Beginners will fly this toy quadcopter into walls, and your part keeps one rotor's blades off them. Datum: the rotor axis, z up from the body's seam, u outward from the body's centre.

It goes up against the pod's underside at z −5.7. The pod offers two 2.75 mm sockets at u 2, ±9.1 mm across, free for 3.3 mm; two 1.3 mm pilot holes for 1.7 mm screws at u 7, ±6.1; and a 5.6 mm pad at u 13. From u 5 inward a motor cover takes up 13 mm across, and 22 mm beyond u −8.

The blades sweep a radius of 72.7 mm, and their tips come down to z 15. Sideways and fore-and-aft the part may reach 112 mm from the axis.

Worst case: the whole 121 g copter meets a wall at 1 m/s on this one part. Users replace it themselves; 400,000 a year.

A bump at 1 m/s brings 0.5 x 0.121 x 1² = 0.06 J, which the part should take by bending. That suggests polypropylene, moulded in one piece.

A loop, two legs and a spoke meet in a yoke round the motor cover. Two pegs in the sockets take side loads, two screws hold it up, and a disc bears on the outer pad.

The rim's inner edge lies 79.8 mm out on the spoke, 7 mm beyond the blades. Beyond 19 mm from the axis the dish rises only 7 degrees, so the rim's top is at z 2 to 3, at least 12 mm below the tips. A steeper dish would give the wall a longer lever to tip the rim into the blades.

Each rod is a T: a flange 1.3 mm thick with a rib below. It is about 6 mm deep at the yoke, where bending is greatest, and 3 mm at the rim. I estimate that it keeps the blades free up to 0.7 m/s, short of the target; to be tested.

CAD program (CadQuery, mm):

```python
"""Guard."""

import math
import cadquery as cq

DRAFT = 0.7
LUG_U = 13
CLEAR_D = 1.9
LUG_PAD_D = 5.6
SOLE = -5.7  # the pads under a pod, which carry guard and motor cover
GUARD_SCREWS = [(7, 6.1), (7, -6.1)]  # they hold only the guard, and end in the lower shell
PEGS = [(2, 9.1), (2, -9.1)]
PEG_D = 2.7
RIM_U, RIM_R, CORNER_R, LEG_ANGLE, LEG_APEX = 81.5, 96.5, 20.5, 71, -2.5
ROD_W, ROD_EDGE, SPOKE_W, GUSSET_R = 3.4, 0.7, 3.2, 7
ROD_T, KEEL_W, KEEL_DEPTH = 1.3, 1.2, (6.6, 3)  # each rod is a T; its depth at the rotor's axis and at the rim
GUARD_FLAT_R, GUARD_RISE, GUARD_BEND_R = 19, 7, 20
YOKE_R, YOKE_W, YOKE_T, YOKE_ANGLE, GUARD_PEG_L = 9.3, 4.4, 2.8, 105, 2.8


def boss(d, tip, root):
    """A round boss or core pin, d across at the height tip, and drafted toward the height root."""
    height = abs(root - tip)
    root_r = d / 2 + height * math.tan(math.radians(DRAFT))
    return cq.Workplane(obj=cq.Solid.makeCone(d / 2, root_r, height, cq.Vector(0, 0, tip), cq.Vector(0, 0, root - tip)))


def guard_dish(top, bottom, reach=110):
    """The dish that a guard lies in, between two depths, each given at the axis and at the rim: flat at the pod, then a cone."""
    height = lambda r, depth: SOLE + max(r - GUARD_FLAT_R, 0) * math.tan(math.radians(GUARD_RISE)) - depth[0] - (depth[1] - depth[0]) * r / RIM_U
    line = lambda depth: [(r, height(r, depth)) for r in (0, GUARD_FLAT_R, reach)]
    points = line(bottom) + line(top)[::-1]
    section = (
        cq.Sketch()
        .polygon(points + points[:1])
        .vertices(cq.selectors.BoxSelector((GUARD_FLAT_R - 1, -60, -1), (GUARD_FLAT_R + 1, 60, 1)))
        .fillet(GUARD_BEND_R)
    )
    dish = cq.Workplane("XZ").placeSketch(section).revolve(360, (0, 0, 0), (0, 1, 0))
    return dish.rotate((0, 0, 0), (0, 0, 1), 180)


def guard_sector(grow, z=0):
    """The outline, at the height z, of all that the loop's middle line encloses, grown on each side."""
    spread = math.radians(LEG_ANGLE)
    apex = LEG_APEX - grow / math.sin(spread)
    # the centre of the rounded corner, seen from the centre of the rim
    reach = RIM_R - CORNER_R
    turn = spread - math.asin((CORNER_R + (LEG_APEX - RIM_U + RIM_R) * math.sin(spread)) / reach)
    x, y = RIM_U - RIM_R + reach * math.cos(turn), reach * math.sin(turn)
    corner = CORNER_R + grow
    leg_x, leg_y = x - corner * math.sin(spread), y + corner * math.cos(spread)
    rim_x, rim_y = x + corner * math.cos(turn), y + corner * math.sin(turn)
    return (
        cq.Workplane("XY", origin=(0, 0, z))
        .moveTo(apex, 0)
        .lineTo(leg_x, -leg_y)
        .tangentArcPoint((rim_x, -rim_y), relative=False)
        .threePointArc((RIM_U + grow, 0), (rim_x, rim_y))
        .tangentArcPoint((leg_x, leg_y), relative=False)
        .close()
    )


def guard_keel():
    """The drafted rib under loop and spoke."""
    low, high = SOLE - KEEL_DEPTH[0], SOLE + 10
    grow = (high - low) * math.tan(math.radians(DRAFT))
    half = KEEL_W / 2 - 0.05
    outer, inner = [
        cq.Workplane(obj=cq.Solid.makeLoft([guard_sector(way * half, low).val(), guard_sector(way * (half + grow), high).val()], True))
        for way in (1, -1)
    ]
    spoke = (
        cq.Workplane("XY", origin=(RIM_U / 2, 0, low))
        .rect(RIM_U, 2 * half)
        .workplane(offset=high - low)
        .rect(RIM_U + 2 * grow, 2 * (half + grow))
        .loft(ruled=True)
    )
    return (
        outer.cut(inner)
        .union(spoke)
        .cut(boss(2 * YOKE_R - 2, high, low))
        .intersect(guard_dish((ROD_T / 3, ROD_T / 3), KEEL_DEPTH))
    )


def yoke(width, z=0):
    """The outline of the yoke at the height z: an arc, width across, with round ends."""
    angle = math.radians(YOKE_ANGLE)
    c, s = math.cos(angle), math.sin(angle)
    inner, outer = YOKE_R - width / 2, YOKE_R + width / 2
    end_x, end_y = YOKE_R * c - width / 2 * s, YOKE_R * s + width / 2 * c
    return (
        cq.Workplane("XY", origin=(0, 0, z))
        .moveTo(outer * c, -outer * s)
        .threePointArc((outer, 0), (outer * c, outer * s))
        .threePointArc((end_x, end_y), (inner * c, inner * s))
        .threePointArc((inner, 0), (inner * c, -inner * s))
        .threePointArc((end_x, -end_y), (outer * c, -outer * s))
        .close()
    )


plan = (
    cq.Sketch()
    .face(guard_sector(ROD_W / 2).val())
    .face(guard_sector(-ROD_W / 2).val(), mode="s")
    .push([(RIM_U / 2, 0)])
    .rect(RIM_U, SPOKE_W)
    .reset()
    .clean()
    .vertices()
    .filter(lambda corner: corner.Center().x > RIM_U - 5)
    .fillet(GUSSET_R)
    .reset()
    .circle(YOKE_R, mode="s")
    .face(yoke(YOKE_W).val())
    .push([(LUG_U, 0)])
    .circle(LUG_PAD_D / 2 + 0.4)
    .reset()
    .clean()
    .vertices()
    .filter(lambda corner: corner.Center().x > -2 and YOKE_R < math.hypot(corner.Center().x, corner.Center().y) < 20)
    .fillet(1)
    .reset()
)

guard = (
    cq.Workplane("XY", origin=(0, 0, -20))
    .placeSketch(plan)
    .extrude(50)
    .intersect(guard_dish((0, 0), (ROD_T, ROD_T)))
)
flank_edges = guard.faces().filter(lambda face: abs(face.normalAt().z) < 0.1).edges().vals()
guard = (
    guard.faces()
    .filter(lambda face: face.normalAt().z > 0.9)
    .edges()
    .filter(lambda edge: any(edge.isSame(other) for other in flank_edges))
    .fillet(ROD_EDGE)
)
guard = guard.union(guard_keel())

# the yoke, with two pegs and the holes of its two screws
guard = guard.union(yoke(YOKE_W - 0.7, SOLE - ROD_T / 2).extrude(ROD_T / 2 - YOKE_T))
peg = boss(PEG_D, SOLE + GUARD_PEG_L, SOLE).faces(">Z").edges().chamfer(0.3)
for x, y in PEGS:
    guard = guard.union(peg.translate((x, y, 0)))
guard = guard.cut(cq.Workplane("XY", origin=(0, 0, SOLE)).pushPoints(GUARD_SCREWS).circle(CLEAR_D / 2).extrude(-YOKE_T))

result = guard
```
